Design the large belt pulley that turns the work spindle of a wafer grinder. A servo motor drives it from the side through a toothed belt.

- Belt: HTD 5M, 25 mm wide. The motor's pulley has 28 teeth, with flanges 28 mm apart. The ratio is 4:1.
- Shaft: vertical, 39.96 mm diameter. Datum is the underside of its 52 mm shoulder. The full diameter runs 33 mm down from there; an M35 thread with a lock nut follows.
- Key: 12 × 8 × 28 mm with round ends, its middle 18 mm below the datum, its top 23 mm from the axis.
- The belt's middle also runs 18 mm below the datum.
- Torque 21 N m, peak 54 N m; up to 300 rpm.
- A cover plate with a 202 mm hole must pass over the pulley.
- Dry space under the machine bed.
- Yearly need: 40.

Four times 28 teeth makes 112. At 5 mm pitch the pulley is 177.1 mm across, which passes the 202 mm hole.

It is milled from a sawn slice of 6061-T6 bar and anodised. The tooth gaps are drilled in the same set-up as the 40 mm bore, so the teeth run true to the shaft.

The width is 36 mm. That is 3 mm more than the shaft's full diameter is long, so the nut clamps the pulley and not the shaft. The belt has 5.5 mm to spare on each side. It has no flanges; those of the motor's pulley guide the belt. Handbooks ask for a lower flange here too when the shafts are vertical, so the belt's running is to be tested.

At the peak, the key presses with 54 N m / 0.02 m = 2,700 N on about 3.9 × 16 mm, or 43 MPa, which the aluminium bears easily.

Six 36 mm windows on a 110 mm circle take out 0.59 kg. The keyway lies midway between two of them, where the hub is whole.

The part in FreeCAD (millimetres):

```python
"""Chuck pulley. z points up from its underside; the brief's datum, the shaft's shoulder, lies at z = 36."""

import math
import FreeCAD as App
import Part
from FreeCAD import Vector

SPIGOT_D = 40
PULLEY_H = 36
BELT_PITCH = 5
BIG_TEETH = 112
BIG_R = BIG_TEETH * BELT_PITCH / math.tau - 0.57
TOOTH_GAP_D, TOOTH_GAP_IN, TOOTH_TIP_R = 3.3, 0.5, 0.5  # groove of an HTD 5M pulley
KEY_W = 12
KEYWAY_R = 23.3
PULLEY_WINDOWS = (36, 110, 6, 30)  # size, circle, number, first angle
Z = Vector(0, 0, 1)


def circle(pcd, count, start=0):
    angles = [math.radians(start + 360 * k / count) for k in range(count)]
    return [Vector(pcd / 2 * math.cos(a), pcd / 2 * math.sin(a), 0) for a in angles]


def pulley_teeth(r, teeth, z0, z1):
    gap_r = TOOTH_GAP_D / 2
    gap = Vector(r - TOOTH_GAP_IN, 0, 0)

    # centre of the tip rounding, tangent to the rim and to the gap
    reach = r - TOOTH_TIP_R
    angle = math.acos((gap.x**2 + reach**2 - (gap_r + TOOTH_TIP_R) ** 2) / (2 * gap.x * reach))
    outward = Vector(math.cos(angle), math.sin(angle), 0)
    centre = outward * reach
    to_gap = (gap - centre).normalize()

    # upper tip, from the gap to the rim, and its mirror image below
    upper = [
        centre + to_gap * TOOTH_TIP_R,
        centre + (to_gap + outward).normalize() * TOOTH_TIP_R,
        outward * r,
    ]
    lower = [Vector(v.x, -v.y, 0) for v in reversed(upper)]

    pitch = 360 / teeth
    rim_start = math.degrees(angle)
    tooth = [
        Part.Arc(*lower).toShape(),
        Part.Arc(lower[-1], gap - Vector(gap_r, 0, 0), upper[0]).toShape(),
        Part.Arc(*upper).toShape(),
        Part.makeCircle(r, Vector(0, 0, 0), Z, rim_start, pitch - rim_start),
    ]
    edges = [edge.rotated(Vector(0, 0, 0), Z, k * pitch) for k in range(teeth) for edge in tooth]
    profile = Part.Face(Part.Wire(edges))
    return profile.translated(Vector(0, 0, z0)).extrude(Vector(0, 0, z1 - z0))


pulley = pulley_teeth(BIG_R, BIG_TEETH, 0, PULLEY_H)
pulley = pulley.cut(Part.makeCylinder(SPIGOT_D / 2, PULLEY_H))
pulley = pulley.cut(Part.makeBox(KEYWAY_R, KEY_W, PULLEY_H, Vector(0, -KEY_W / 2, 0)))
for place in circle(*PULLEY_WINDOWS[1:]):
    pulley = pulley.cut(Part.makeCylinder(PULLEY_WINDOWS[0] / 2, PULLEY_H, place))

result = pulley
Part.show(result)
```
